A classroom toy car of up to 220 g stands on two equal side members, which also take parts from other kits. Design one that serves on either side. Datum: its middle, at axle height; x along the car, z up.

- Two 2 mm steel axles cross it at x = ±60 and turn in it, at up to 1,500 rpm.
- A 1.5 mm deck lies on top, its underside at z = 5. Two 2.6 × 10 mm tapping screws hold it, at x = -45 and 15.
- A 1.5 mm gearbox plate lies against one side, 5 mm from the middle plane. Two such screws enter sideways at z = 0, x = 35 and 70.
- On the other side a thrust sleeve runs 5.25 mm from the middle plane.
- Kit parts use 2 mm shafts at 5 mm pitch; offer holes from above and from the side.
- Length at most 165 mm. Dry, indoors; falls from desks.
- 20,000 a year.

The rail is bearing, screw base and hole strip in one, so I mould it in ABS, which takes tapping screws and knocks. Its neighbours set the 10 mm width; I make it 10 mm high as well. At 150 mm long it holds 29 holes at 5 mm pitch.

A solid bar would sink and cool slowly. It is hollow from below, with side walls of 1.8 mm at the open edge, a 2.2 mm roof and 1.2 mm cross ribs. Where a screw enters, at x = -45, 15, 35 and 70, a web 4.8 mm thick gives it something to bite in.

Side holes are 2.1 mm, which suits a 2 mm shaft and also serves as a pilot for the 2.6 mm screws. Only the two at x = ±60 are 2.3 mm, so that the axles turn freely. The upright holes in the webs taper slightly about 2.15 mm, because their pins need draft. All webs are in every rail, so one mould serves both sides.

CAD program (build123d, mm):

```python
"""Rail."""

import math
from build123d import *

UP = (Align.CENTER, Align.CENTER, Align.MIN)
FREE_BORE = 2.1
DRAFT = 0.6
EDGE_R = 0.3
INSIDE_R = 0.5
WHEEL_D = 44
WHEELBASE = 120
AXLE_X = WHEELBASE / 2
AXLE_Z = WHEEL_D / 2
RAIL_L = 150
RAIL_W = 10
RAIL_Y = 33.5
RAIL_WALL = 1.8
RAIL_ROOF = 2.2
RAIL_HOLES = 29
RAIL_BEARING = 2.3  # the side holes that the axles run in
HOLE_PITCH = 5
RAIL_CELLS = (17.5, 20, 20, 20, 20, 20, 20, 12.5)  # from rib to rib
RAIL_RIB = 1.2
RAIL_END = 1.4
RAIL_WEB = 4.8  # round each hole that takes a screw
WEB_HOLE = 2.15  # at half height: its pin is tapered, and thicker than the side pins that shut on it
DECK_SCREWS = [(x, y) for x in (-45, 15) for y in (-RAIL_Y, RAIL_Y)]
PLATE_SCREWS = [(70, AXLE_Z), (35, AXLE_Z)]


def rise(height, angle=DRAFT):
    return height * math.tan(math.radians(angle))


def rail_holes():
    return [HOLE_PITCH * (k - RAIL_HOLES // 2) for k in range(RAIL_HOLES)]


def side_hole_d(x):
    return RAIL_BEARING if abs(x) == AXLE_X else FREE_BORE


def rail_webs():
    return sorted({x for x, _ in DECK_SCREWS + PLATE_SCREWS})


def web_holes():
    with BuildPart() as holes:
        with Locations(*[(x, 0, 0) for x in rail_webs()]):
            Cone(WEB_HOLE / 2 - rise(RAIL_W / 2), WEB_HOLE / 2 + rise(RAIL_W / 2), RAIL_W)
    return holes.part


def rail_pockets():
    """The hollows under the rail, between its ribs and the webs that its screws bite in."""
    ribs = [(-RAIL_L / 2 + sum(RAIL_CELLS[:k]), RAIL_RIB) for k in range(1, len(RAIL_CELLS))]
    walls = sorted([(-RAIL_L / 2, 2 * RAIL_END), (RAIL_L / 2, 2 * RAIL_END), *ribs, *[(x, RAIL_WEB) for x in rail_webs()]])
    with BuildPart() as pockets:
        for (left, left_t), (right, right_t) in zip(walls, walls[1:]):
            a, b = left + left_t / 2, right - right_t / 2
            with BuildSketch(Plane.XY.offset(-RAIL_W / 2)):
                with Locations(((a + b) / 2, 0)):
                    RectangleRounded(b - a, RAIL_W - 2 * RAIL_WALL, INSIDE_R)
            extrude(amount=RAIL_W - RAIL_ROOF, taper=DRAFT)
        fillet(pockets.edges().group_by(Axis.Z)[-1], EDGE_R)
    return pockets.part


with BuildPart() as rail:
    with BuildSketch(Plane.XZ):
        Trapezoid(RAIL_L, RAIL_W, 90 - DRAFT)
    extrude(amount=RAIL_W / 2, both=True)
    add(rail_pockets(), mode=Mode.SUBTRACT)
    with BuildSketch(Plane.XZ):
        for x in rail_holes():
            with Locations((x, 0)):
                Circle(side_hole_d(x) / 2)
    extrude(amount=RAIL_W, both=True, mode=Mode.SUBTRACT)
    with Locations(*[(x, 0, 0) for x in rail_holes() if x not in rail_webs()]):
        Cylinder(FREE_BORE / 2, RAIL_W, align=UP, mode=Mode.SUBTRACT)
    add(web_holes(), mode=Mode.SUBTRACT)

result = rail.part
```
